The front end of a water-cooled motor is open where its leads come out. It needs a lid, which also keeps the water sleeve from creeping off. Datum: the motor's axis and the frame's end face.
- Frame end: aluminium, with a 110 mm opening and four M4 threads, 9 mm deep, on a 60 mm radius at 45°, 135°, 225° and 315°.
- Sleeve: its end is flush with the frame's, from 129 to 146 mm diameter. Water pressure pushes it outward with up to 310 N.
- A cabinet panel stands 8.5 mm in front of the frame's end.
- Indoors, with an occasional drip of water. The lid comes off for service.
- 1,000 a year.

A flat disc does both jobs, so I laser-cut it from 3 mm S235 and powder coat it against drips. There is nothing to fold or machine.

At 142 mm diameter it laps the sleeve's end by 6.5 mm all round and stays inside the sleeve's edge.

The sleeve's push is 310/4 = 78 N for each M4 screw. It acts at most 11 mm outside the screw circle. Even if only 20 mm of plate beside each screw carried it, the bending stress would be 78 × 11 / 30 = 29 MPa.

Four 4.5 mm holes take button-head screws. Lid and heads together stand 5.2 mm high, which leaves 3.3 mm to the panel.

The model, in OpenSCAD:

```openscad
// Motor cover.

$fn = 96;

SLEEVE_OD = 146;
MOTOR_COVER_SCREW_R = 60;
MOTOR_COVER_T = 3;
CLEAR_M4 = 4.5;
eps = 0.01;

difference() {
    cylinder(d = SLEEVE_OD - 4, h = MOTOR_COVER_T, $fn = 256);

    for (a = [45 : 90 : 315])
        rotate([0, 0, a])
            translate([MOTOR_COVER_SCREW_R, 0, -eps])
                cylinder(d = CLEAR_M4, h = MOTOR_COVER_T + 2 * eps);
}
```
